- Carries a camera lens on the side of a microscope housing.
- Datum: beam axis on the housing's side face, z towards the lens.
- The housing's face is 30 mm wide and 51 mm high. It has pilot holes for 2.2 mm thread-forming screws, 25 mm apart across and 33 mm up, 7.5 mm deep.
- The beam is 16 mm in diameter.
- The lens screws onto a metal ring, 29 mm in diameter and 5 mm long, that must be let in flush with the front and is glued there.
- The lens is up to 31 mm across and starts at that front face.
- Lens and camera weigh about 0.11 kg, centred some 50 mm from the housing: 0.05 N m.
- Laboratory bench; 30 sets a year, one each.

The ring decides this part. Its 29.3 mm seat would leave only 0.35 mm of wall in a plate as wide as the housing, so the flange is 35 mm wide and overhangs by 2.5 mm on each side. That gives 2.8 mm of wall. The height of 39 mm covers the screws.

It is printed solid in PETG, seat upwards and in fine layers, since the seat sets how straight the lens points. The seat is 5 mm deep, and 1.5 mm remains behind it round the 16 mm beam, for a total of 6.5 mm. Screws 13 mm long then go 6.5 mm into the housing.

Their pattern puts the heads more than 3 mm outside the lens, so they need no sinking. The load of 50 N mm over 33 mm is under 1 N a screw.

The model, in CadQuery:

```python
"""Lens flange."""

import cadquery as cq

PRINT_PLAY = 0.3
CLEAR = {2: 2.2, 2.2: 2.5, 2.5: 2.8, 3: 3.4, 4: 4.5, 5: 5.5, 6: 6.6}  # clearance holes
BEAM_D = 16
PORT_SCREWS = (25, 33)
FLANGE_W, FLANGE_H, FLANGE_T = 35, 39, 6.5
FILTER_SEAT = 5
FILTER_RING_D = 29


def turned(*profile):
    """A solid of revolution about z from (radius, z) points."""
    return cq.Workplane("XZ").polyline(profile).close().revolve(360, (0, 0, 0), (0, 1, 0))


r = (FILTER_RING_D + PRINT_PLAY) / 2
result = (
    cq.Workplane("XY")
    .box(FLANGE_W, FLANGE_H, FLANGE_T, centered=(True, True, False))
    .edges("|Z")
    .fillet(2)
    .faces(">Z")
    .edges()
    .chamfer(0.5)
    .cut(
        turned(
            (0, 0),
            (BEAM_D / 2, 0),
            (BEAM_D / 2, FLANGE_T - FILTER_SEAT),
            (r, FLANGE_T - FILTER_SEAT),
            (r, FLANGE_T - 0.3),
            (r + 0.3, FLANGE_T),
            (0, FLANGE_T),
        )
    )
    .faces(">Z")
    .workplane(origin=(0, 0, 0))
    .rarray(*PORT_SCREWS, 2, 2)
    .hole(CLEAR[2.2])
)
```
